Three of these on each side guide the upper run of a rubber track belt, two pressing on its smooth back and one carrying its toothed face. Measured outward from the side plate, each turns on a fixed shoulder screw: 6 mm shoulder, 16 long, then a head 10 mm across that ends at 20.5. The belt is 12.7 mm wide and runs from 4.2 to 16.9. Its thickness with teeth is 6 mm. The teeth of the lower run pass 23 mm below the screw's axis, and the upper run, pressed down under a roller, must stay well clear of them. Belt speed is 6.7 m/min. In reverse the belt pulls with 79 N and wraps an outer roller by about 95°, which loads it with 116 N. Dry dust, no oiling. We need 240 a year, one pattern for all positions.

With no oil and plenty of dust, I let plain acetal run on the steel shoulder. The pressure is 116 / (6 × 15.6) = 1.2 MPa. The belt's cord lies 3.7 mm in from its back, so it rounds an outer roller 12.2 mm from the axis and turns it at 6700 / (2π × 12.2) = about 87 rpm. That is light duty, so a ball bearing isn't needed.

The diameter is 17 mm. Under an outer roller the upper run's teeth then reach 8.5 + 6 = 14.5 mm below the axis, which leaves 8.5 mm to the lower run. Going much smaller would thin the 3.2 mm wall round the screw head and bend the belt more sharply.

It is turned from bar and reamed to 6.1 mm. A 10.5 mm counterbore swallows the screw head, so the full diameter carries on past the belt's outer edge. A hub 11 mm across and 1 mm high keeps the large face off the side plate. The bored length is 15.6 mm on a 16 mm shoulder, so the tightened screw can't pinch it.

CAD program (CadQuery, mm):

```python
"""Roller."""

import cadquery as cq

ROLLER_D = 17
ROLLER_PIN = 6
ROLLER_SHOULDER = 16
ROLLER_HEAD = 10
ROLLER_END = 20.5

edge = 0.5
rim_edge = (1.2 - 0.2) / 3

outer_r = ROLLER_D / 2
pin_r = (ROLLER_PIN + 0.1) / 2
head_r = (ROLLER_HEAD + 0.5) / 2
shoulder = ROLLER_SHOULDER - 0.2

# (radius, z) from the low end to the high one.
outside = [
    (11 / 2 - rim_edge, 0.2),
    (11 / 2, 0.2 + rim_edge),
    (11 / 2, 1.2),
    (outer_r - edge, 1.2),
    (outer_r, 1.2 + edge),
    (outer_r, ROLLER_END - edge),
    (outer_r - edge, ROLLER_END),
]
inside = [
    (pin_r + edge, 0.2),
    (pin_r, 0.2 + edge),
    (pin_r, shoulder),
    (head_r, shoulder),
    (head_r, ROLLER_END - edge),
    (head_r + edge, ROLLER_END),
]

result = (
    cq.Workplane("XZ")
    .polyline(outside + inside[::-1])
    .close()
    .revolve(360, (0, 0, 0), (0, 1, 0))
)
```
